Power electronics in a sealed underwater hull have to lose their heat to the water. Design the carrier that holds them at the keel and leads the heat out; 200 a year.

The hull's bore is 82 mm. Heights count down from its axis, lengths from the carrier's middle.

- **Hull:** two M6 x 10 screws come up through the keel at ±9 mm lengthwise. Their tips end 33.4 mm below the axis.
- **Converter:** 36.8 x 57.9 mm, metal base facing down at 32.5 mm. Four M3 threads in the base, 26.2 mm across by 47.2 mm along. It loses 15 W.
- **Drive board:** 60 mm wide, on four 6 mm standoffs with 6 mm M3 studs, 46 mm across by 56 mm along; they stand 25.5 mm below the axis. Two thermal pads, 10 x 36 mm, fill the same 6 mm under its side edges.

Dry inside; the water is at 0 to 50 °C.

Heat decides the shape: one solid piece of 6061-T6 with a back of the bore's own 41 mm radius, bedded in thermal grease. The back touches over about 67 x 64 mm. Through 0.1 mm of grease at 1 W/mK, 15 W then costs less than half a degree.

It is milled, back first, then held by its ends for the top. It stays bare, as it is dry.

The top has two levels. A channel 37.6 mm wide, 32.5 mm below the axis, takes the converter's base. The ledges beside it, at 25.5 mm, carry standoffs and pads and are 11.2 mm wide.

Under the channel 8.5 mm of metal is left. That gives the keel screws 7.6 mm of thread, and their tips stop 0.9 mm short of the converter. The converter's own screws come from below, in 6.5 mm counterbores that leave 3 mm to clamp and sink the heads out of the hull's way. At 64 mm long it just covers converter and standoffs.

The part in CadQuery (millimetres):

```python
"""Tray. Its back has the bore's radius and is screwed down on it in thermal grease, which leads the heat of converter and drive board to the water. Its z points at the keel."""

import cadquery as cq

hull_bore = 82
tray_screw_pitch = 18
m3_hole = 3.4
tray_l, tray_ledge, tray_floor, tray_channel = 64, -25.5, -32.5, 37.6
brick_screw_seat, brick_counterbore = -35.5, 6.5
board_w = 60
board_holes = (46, 56)
brick_holes = (26.2, 47.2)


def saddle_blank(width, face, length, bore=hull_bore):
    """A bar along y whose back fits a tube's bore."""
    bar = cq.Workplane("XY", origin=(0, 0, face)).box(width, length, bore, centered=(True, True, False))
    return cq.Workplane("XZ").circle(bore / 2).extrude(length / 2, both=True).intersect(bar)


ledge, floor, seat = -tray_ledge, -tray_floor, -brick_screw_seat
channel = cq.Workplane("XY", origin=(0, 0, ledge)).box(
    tray_channel, tray_l, floor - ledge, centered=(True, True, False)
)

tray = (
    saddle_blank(board_w, ledge, tray_l)
    .cut(channel)
    .copyWorkplane(cq.Workplane("XY"))
    .rarray(*board_holes, 2, 2)
    .circle(3 / 2)
    .cutBlind(hull_bore / 2 + 1)
    .copyWorkplane(cq.Workplane("XY"))
    .rarray(*brick_holes, 2, 2)
    .circle(m3_hole / 2)
    .cutBlind(hull_bore / 2 + 1)
    .copyWorkplane(cq.Workplane("XY"))
    .pushPoints([(0, -tray_screw_pitch / 2), (0, tray_screw_pitch / 2)])
    .circle(6 / 2)
    .cutBlind(hull_bore / 2 + 1)
    .copyWorkplane(cq.Workplane("XY", origin=(0, 0, seat)))
    .rarray(*brick_holes, 2, 2)
    .circle(brick_counterbore / 2)
    .cutBlind(hull_bore / 2 - seat)
)

result = tray
```
